- Locks one of two clamps that hang a cooled drawer stack under a laboratory robot's rail. It slides forward in the clamp's body and wedges in two grooves across the rail. Hooks on the body carry the weight.
- Datum: the slide's front end when fully back, at the channel's floor.
- Channel: 10 mm wide, 9.5 mm deep, 66.5 mm free behind the datum. A web stops the slide after 2.8 mm.
- Grooves: 52.5 mm apart, mouth 8.5 mm, 6.5 mm deep, front flank leaning back at 45 degrees. Once hung, their front edges lie 1.5 mm ahead of the datum and 51 mm behind it, 10 mm up.
- Above the channel, room to enter the grooves: 0 to 8 and 52.5 to 60.5 mm.
- M4 pulling screw: 4 mm up, tip at 8.9 mm, tightened to 2 N m.
- Shoulder screw in the floor at 30 mm: shoulder 4 x 4 mm, head 7 x 3 mm. It holds the slide down and stops it backward.
- Wiped with 70% ethanol.
- 600 a year.

One screw has to close two wedges at once, so both teeth stand on one bar, 52.5 mm apart. Each has a 7 mm foot, is 5.5 mm high and slopes at 45 degrees to lie flat on the groove's flank. The flank is 2 mm away once the clamp hangs, which the 2.8 mm of travel covers.

The bar is 9.9 mm wide, for 0.1 mm of play. A stepped slot takes the shoulder screw: its ledge is 3.9 mm thick under a 4 mm shoulder, so the head holds the slide down without gripping it. The slot is 7.2 mm long, so the web stops the slide first.

The screw pulls with about 2 N m/(0.2 x 4 mm) = 2,500 N. If the rear tooth took it all, the 36 mm² left beside the slot would see a mean 69 MPa, which 6061-T6 carries. The thread is 14.5 mm deep, as the tip reaches 11.7 mm in at full travel.

It is milled from bar, where a chamfer mill cuts the slopes, then anodised.

The model, in CadQuery:

```python
"""Clamp slide. The brief's datum lies at y = 15, z = 219; y runs backward and z up."""

import cadquery as cq

PITCHES = {2.5: 0.45, 3: 0.5, 4: 0.7}
DECK_Z = 228.5
TOOTH_H = 5.5
TOOTH_FOOT = 15
TOOTH_L = 7
TOOTH_PITCH = 52.5
CLAMP_END = TOOTH_FOOT + TOOTH_PITCH + TOOTH_L
CHANNEL_W = 10
CHANNEL_Z = 219
JAW_PLAY = 0.1
JAW_TRAVEL = 2.8
CLAMP_SCREW_Z = 223
JAW_THREAD = 14.5
GUIDE_Y, GUIDE_D, GUIDE_L, GUIDE_BORE, GUIDE_SLOT = 45, 4, 4, 7.5, JAW_TRAVEL + 0.3


def drilled(body, origin, d, depth):
    """A blind hole running along +y from the origin."""
    return body.cut(cq.Workplane("XZ", origin=origin).circle(d / 2).extrude(-depth))


def tapped(body, origin, d, depth):
    """Blind threads, drilled three pitches deeper."""
    body = drilled(body, origin, d, depth)
    return drilled(body, origin, d - PITCHES[d], depth + 3 * PITCHES[d])


def tooth(width):
    return (
        cq.Workplane("YZ", origin=(0, TOOTH_FOOT, DECK_Z))
        .polyline([(0, 0), (TOOTH_L, 0), (TOOTH_L, TOOTH_H), (TOOTH_H, TOOTH_H)])
        .close()
        .extrude(width / 2, both=True)
        .edges(">Y and >Z")
        .fillet(1)
    )


width = CHANNEL_W - JAW_PLAY
slide = (
    cq.Workplane("XY", origin=(0, TOOTH_FOOT, CHANNEL_Z))
    .box(width, CLAMP_END - TOOTH_FOOT, DECK_Z - CHANNEL_Z, centered=(True, False, False))
    .union(tooth(width))
    .union(tooth(width).translate((0, TOOTH_PITCH, 0)))
)
for d, z in ((GUIDE_D + JAW_PLAY, CHANNEL_Z), (GUIDE_BORE, CHANNEL_Z + GUIDE_L - JAW_PLAY)):
    slide = slide.cut(
        cq.Workplane("XY", origin=(0, GUIDE_Y + GUIDE_SLOT / 2, z))
        .slot2D(GUIDE_SLOT + d, d, 90)
        .extrude(DECK_Z - z)
    )
slide = tapped(slide, (0, TOOTH_FOOT, CLAMP_SCREW_Z), 4, JAW_THREAD)

result = slide
```
